Each end of a turntable's level axis runs in a bearing pair inside an aluminium casting. Design the piece between bearings and casting, the same for both ends.

Zero is the casting's outer face, outward positive. The casting has a Ø180 bore, ground over 56 mm, and on Ø204 six M8 threads for the motor housing and three M6. The motor housing pilots on a Ø226 rim and bears on a face at 12; its M8 screws pass through your part and carry 175 N·m.

The bearings, Ø150 outside, lie from −56 to 8 with their spacer. At one end of the axis they must float 1 mm each way; at the other, rings fill that space. A cap, Ø182, takes six M6 on Ø166. The shaft behind the bearings is Ø111 and needs a close running gap as a seal.

Radial load: 1.8 kN. The casting may warm by 10 K. Yearly need: 40.

Cast aluminium grows more than bearing steel, about 21.5 against 12 µm/m per kelvin: over Ø150 and 10 K the fit would open by about 0.014 mm. A C45 sleeve grows with the bearings and keeps their fit. Its own fit in the casting does ease when warm, but the flange stays clamped.

The sleeve is turned, then ground on the Ø150 bore, the outside and the flange's rim, so these run true to each other. The outside is 0.005 mm under the casting's bore, as it sets the axis; the rim has 0.04 mm of play for the motor housing.

The wall is 15 mm and the flange 12 mm thick. The bore's floor lies at −57, 1 mm behind the bearings, which gives the float. Beyond it a lip with a Ø112 bore leaves 0.5 mm round the shaft.

Three sunk M6 screws hold the sleeve by itself, so the motor housing can come off without disturbing the bearings.

CAD program (FreeCAD, mm):

```python
"""Middle bearing sleeve. The casting's outer face, the brief's zero, lies at z = 138 here; outward is positive in both."""

import math
import FreeCAD as App
import Part
from FreeCAD import Vector

PITCH = {3: 0.5, 4: 0.7, 5: 0.8, 6: 1, 8: 1.25, 10: 1.5, 12: 1.75, 16: 2, 20: 2.5}  # ISO 261 coarse
CLEAR = {3: 3.4, 4: 4.5, 5: 5.5, 6: 6.6, 8: 9, 10: 11, 12: 13.5, 16: 18, 20: 22}  # ISO 273
COUNTERBORE = {4: 8, 5: 10, 6: 11, 8: 15, 10: 18, 12: 20}  # DIN 974
DRILL_POINT = 140
EDGE = 0.5
AXIS_FIT = 0.005  # pilots that set an axis are ground to suit their measured bores, and go into the warmed casting
PILOT_FIT = 0.04  # pilots that centre an encoder's ring or a drive's housing: fine-turned or ground to IT7
CLAMP_GAP = 1  # under caps and clamp rings: more than a matched bearing pair or a lamination stack may be short
LABYRINTH = 1  # on the diameter


def polar(r, angle):
    return r * math.cos(math.radians(angle)), r * math.sin(math.radians(angle))


def circle(d, count, start=0):
    return [polar(d / 2, start + 360 * k / count) for k in range(count)]


def stepped(*steps):
    """Half section from steps (diameter, from z, to z): up the outside, then down the bore."""
    return [(d / 2, z) for d, *ends in steps for z in ends]


ARM_X = 472
HOUSING_HUB_L = 110
MIDDLE_PAD_X = 444
SPACER_L = 16
SLEEVE_FLANGE_T = 12
SLEEVE_LIP = 10
CAP_SPIGOT = 4
FLOAT = CLAMP_GAP  # each way, of a bearing pair in its sleeve; at the encoder's end two rings fill it, and a third holds the cap off the sleeve

d, outside, width = 100, 150, 24  # bore, outside, width
seat_z = ARM_X - MIDDLE_PAD_X + HOUSING_HUB_L  # face of the casting that carries the sleeve
shoulder_d, abutment_d = d + 11, outside - 13
sleeve_d, sleeve_flange_d = outside + 30, outside + 76
face_z = seat_z + SLEEVE_FLANGE_T
nut_z = face_z - CAP_SPIGOT
bearing_z = nut_z - 2 * width - SPACER_L
cap_screws, housing_screws, sleeve_screws = circle(outside + 16, 6, 30), circle(outside + 54, 6), circle(outside + 54, 3, 30)


def revolved(section):
    points = [Vector(r, 0, z) for r, z in section]
    face = Part.Face(Part.makePolygon(points + points[:1]))
    return face.revolve(Vector(0, 0, 0), Vector(0, 0, 1), 360)


def drilled(at, section):
    """Cutters for like holes that go into the sleeve's outer face."""
    tool = revolved(section)
    return [tool.translated(Vector(x, y, face_z)) for x, y in at]


def tapped(at, m, depth):
    r, drill = m / 2, (m - PITCH[m]) / 2
    end = depth + 3 * PITCH[m]
    point = drill / math.tan(math.radians(DRILL_POINT / 2))
    return drilled(at, [(0, 1), (r, 1), (r, -depth), (drill, -depth), (drill, -end), (0, -end - point)])


def bolted(at, m, depth, sunk=0):
    r = CLEAR[m] / 2
    mouth = [(r, 1)]
    if sunk:
        seat = COUNTERBORE[m] / 2
        mouth = [(seat, 1), (seat, -sunk), (r, -sunk)]
    return drilled(at, [(0, 1)] + mouth + [(r, -depth - 1), (0, -depth - 1)])


def chamfered(section):
    """The half section with a lead-in on every square outside corner."""
    points = []
    for a, b, c in zip(section[-1:] + section, section, section[1:] + section[:1]):
        come = Vector(b[0] - a[0], b[1] - a[1], 0).normalize()
        go = Vector(c[0] - b[0], c[1] - b[1], 0).normalize()
        if come.cross(go).z > 0.99:
            points += [(b[0] - EDGE * come.x, b[1] - EDGE * come.y), (b[0] + EDGE * go.x, b[1] + EDGE * go.y)]
        else:
            points.append(b)
    return points


start, floor = bearing_z - SLEEVE_LIP, bearing_z - FLOAT
section = stepped(
    (sleeve_d - AXIS_FIT, start, seat_z), (sleeve_flange_d - PILOT_FIT, seat_z, face_z), (outside, face_z, floor),
    (abutment_d, floor, floor - 2), (shoulder_d + LABYRINTH, floor - 2, start))

part = revolved(chamfered(section))
holes = bolted(sleeve_screws, 6, SLEEVE_FLANGE_T, 7) + bolted(housing_screws, 8, SLEEVE_FLANGE_T) + tapped(cap_screws, 6, 12)
for hole in holes:
    part = part.cut(hole)

result = part
Part.show(result)
```
